The last part of a robot arm offers grippers a mount to ISO 9409-1-50-4-M6 and carries 100 N, acting up to 125 mm below it. Measured up from the mounting face, a tube-shaped tool body 78 across begins at 21, with a 66 bore, and an inner ledge at 22.5 takes six M3 screws on a 59 circle from above. Between 16 and 21 sits a light-guiding ring of 66.2 bore, which must carry no load; it is lit by a 50 mm circuit board that lies 0.5 above the 16 level on two M2.5 screws on a 43 circle, has solder points below, and shines outward. No dust may get in through the mount, and 600 are made a year.

Load has to pass the light ring without touching it, and light has to pass the load path. So six posts rise inside the ring, with 12 mm slots between them. Each post takes one M3 screw. The worst moment at the posts' ends, 100 N x 0.1475 m = 14.8 N m, pulls on a screw with about 4 x 14.8 / (6 x 0.059) = 170 N, which an M3 bears easily.

The posts end in a 65.96 pilot that centres the flange in the tool body. Below them is a disc 77 across, with a well 3 deep for the board's solder points.

The standard fixes the mounting side: a 63 pilot 6.5 high, a 31.5 recess 6.2 deep, four M6 threads on a 50 circle and a 6 mm dowel hole. All these holes are blind, so the mount stays closed to dust.

6061-T6 is turned from both ends, then slotted, drilled and tapped. Anodising guards the face against gripper changes.

The part in CadQuery (millimetres):

```python
"""Tool flange. Light from the tool board passes between the six posts that carry the flange.

z points up, and z = 0 lies 60 above the mounting face.
"""

import cadquery as cq

FIT = 0.04  # play of a pilot in its bore
LEAD_IN = 0.5
PITCH = {2: 0.4, 2.5: 0.45, 3: 0.5, 4: 0.7, 5: 0.8, 6: 1, 8: 1.25}
NARROW_D = 78
LIGHT_TOP = -39
LIGHT_BOTTOM = -44
TOOL_BORE = 66
TOOL_LEDGE_BORE = 52
TOOL_CIRCLE = 59
TOOL_PILOT = 1.5
LIGHT_SLOT = 12
TOOL_BOARD_CIRCLE = 43
TOOL_FACE = -60
ISO_PILOT, ISO_HEIGHT, ISO_RECESS, ISO_DEPTH, ISO_CIRCLE, ISO_SCREW, ISO_DOWEL = 63, 6.5, 31.5, 6.2, 50, 6, 6


def bore(places, d, depth, drill_d, drill_depth):
    """A blind bore with the deeper hole of its first drill, going in against the workplane's normal."""
    drilled = places.circle(drill_d / 2).extrude(-drill_depth)
    return places.circle(d / 2).extrude(-depth).union(drilled)


def tapped(places, d, depth):
    return bore(places, d, depth, round(d - PITCH[d], 2), depth + 3 * PITCH[d])


def reamed(places, d, depth):
    return bore(places, d, depth, d - 0.2, depth + 1)


step, post_top, well = TOOL_FACE + ISO_HEIGHT, LIGHT_TOP + TOOL_PILOT, TOOL_BOARD_CIRCLE - 6
recess_r, pilot_r, rim_r = ISO_RECESS / 2, (ISO_PILOT - 0.02) / 2, (NARROW_D - 1) / 2
post_r, ledge_r = (TOOL_BORE - FIT) / 2, TOOL_LEDGE_BORE / 2

flange = (
    cq.Workplane("XZ")
    .polyline([
        (0, TOOL_FACE + ISO_DEPTH),
        (recess_r, TOOL_FACE + ISO_DEPTH),
        (recess_r, TOOL_FACE + 1),
        (recess_r + 1, TOOL_FACE),
        (pilot_r - 1, TOOL_FACE),
        (pilot_r, TOOL_FACE + 1),
        (pilot_r, step),
        (rim_r - 4, step),
        (rim_r, step + 4),
        (rim_r, LIGHT_BOTTOM),
        (post_r, LIGHT_BOTTOM),
        (post_r, post_top - LEAD_IN),
        (post_r - LEAD_IN, post_top),
        (ledge_r, post_top),
        (ledge_r, LIGHT_BOTTOM),
        (well / 2, LIGHT_BOTTOM),
        (well / 2, LIGHT_BOTTOM - 3),
        (0, LIGHT_BOTTOM - 3),
    ])
    .close()
    .revolve(360, (0, 0, 0), (0, 1, 0))
)

light_slots = (
    cq.Workplane("XY", origin=(0, 0, LIGHT_BOTTOM + 0.5))
    .polarArray(TOOL_CIRCLE / 2, 0, 360, 6)
    .rect(LIGHT_SLOT, LIGHT_SLOT)
    .extrude(post_top - LIGHT_BOTTOM)
)

mounting_face = cq.Plane(origin=(0, 0, TOOL_FACE), xDir=(1, 0, 0), normal=(0, 0, -1))
iso_screws = cq.Workplane(mounting_face).polarArray(ISO_CIRCLE / 2, 45, 360, 4)
iso_dowel = cq.Workplane(mounting_face).pushPoints([(ISO_CIRCLE / 2, 0)])
tool_screws = cq.Workplane("XY", origin=(0, 0, post_top)).polarArray(TOOL_CIRCLE / 2, 30, 360, 6)
tool_board_screws = cq.Workplane("XY", origin=(0, 0, LIGHT_BOTTOM)).polarArray(TOOL_BOARD_CIRCLE / 2, 90, 360, 2)

result = (
    flange
    .cut(light_slots)
    .cut(tapped(iso_screws, ISO_SCREW, 9.5))
    .cut(reamed(iso_dowel, ISO_DOWEL, ISO_DEPTH))
    .cut(tapped(tool_screws, 3, 6.5))
    .cut(tapped(tool_board_screws, 2.5, 5))
)
```
